Finger and thumb close a small wrench with this screw, which runs through one lever's tail and pushes on the other's. The tail is tapped No. 10-32 UNF; measured inward from its outer edge, the screw's end must reach from 6.8 mm with the wrench open to 23.8 mm with it shut. It presses on a flat steel face at 44 HRC, which leans up to 2.5 degrees from square over the working range and dents at about 2,000 MPa. Normal torque is 0.2 N m; forced to 0.4 N m with oil on the thread, the push reaches 750 N. Hands will be greasy, and 4,000 are wanted each year.

Reach sets the length: 23.8 mm from the tail's outer edge plus a 2 mm fillet under the head makes 25.8, so the shank is 26 mm.

The tip decides whether the lever survives. A dome of 20 mm radius gives an estimated 1,700 MPa at 750 N, below the denting limit. When the face leans 2.5 degrees, contact moves 20 x sin 2.5° = 0.9 mm off centre, still on the 3.2 mm wide dome. A chamfer takes the end below the thread's root, so it starts easily and a burred tip can still be withdrawn.

The head is 16 mm across, so 0.2 N m needs 200 / 8 = 25 N at the rim. Three staggered rows of beads, 0.25 mm proud, give greasy fingers a hold.

I turn it from pre-hardened 42CrMo4 bar, which avoids hardening the finished thread, and induction harden only the tip. It is left bare and oiled.

The model, in CadQuery:

```python
"""Thumbscrew. Origin under the head, shank along +z. The rim is knurled in staggered rows of round beads."""

import cadquery as cq

THREAD_D = 4.83
SCREW_L = 26
TIP_D = 3.2  # chamfered to below the thread's root
TIP_R = 20  # nearly flat, so that it doesn't dent the lever
TIP_H = TIP_R - (TIP_R**2 - TIP_D**2 / 4) ** 0.5
TIP_CHAMFER = (THREAD_D - TIP_D) / 2
NECK_R = 2
HEAD_D = 16
HEAD_H = 3.7
CROWN = 1.1
DIMPLE_D = 2
ROWS = 3
BEADS = 44  # in each row
BEAD_R = 0.6
KNURL = 0.25

r, rim = THREAD_D / 2, HEAD_D / 2 - KNURL
crown_r = (rim**2 + CROWN**2) / (2 * CROWN)
top = -HEAD_H - CROWN

screw = (
    cq.Workplane("XZ")
    .moveTo(0, SCREW_L)
    .radiusArc((TIP_D / 2, SCREW_L - TIP_H), TIP_R)
    .lineTo(r, SCREW_L - TIP_H - TIP_CHAMFER)
    .lineTo(r, NECK_R)
    .tangentArcPoint((r + NECK_R, 0), relative=False)
    .lineTo(rim, 0)
    .lineTo(rim, -HEAD_H)
    .radiusArc((0, top), crown_r)
    .close()
    .revolve()
)

dimple = (
    cq.Workplane("XZ")
    .polyline([(0, top - DIMPLE_D / 2), (DIMPLE_D / 2, top), (0, top + DIMPLE_D / 2)])
    .close()
    .revolve()
)
screw = screw.cut(dimple)

# the sphere's seam faces the axis, inside the head
bead = cq.Workplane().sphere(BEAD_R).rotate((0, 0, 0), (0, 0, 1), 180).val()
for row in range(ROWS):
    beads = (
        cq.Workplane(origin=(0, 0, -(row + 0.5) * HEAD_H / ROWS))
        .polarArray(HEAD_D / 2 - BEAD_R, row * 180 / BEADS, 360, BEADS)
        .eachpoint(lambda loc: bead.moved(loc), useLocalCoordinates=True)
    )
    screw = screw.union(beads)

result = screw
```
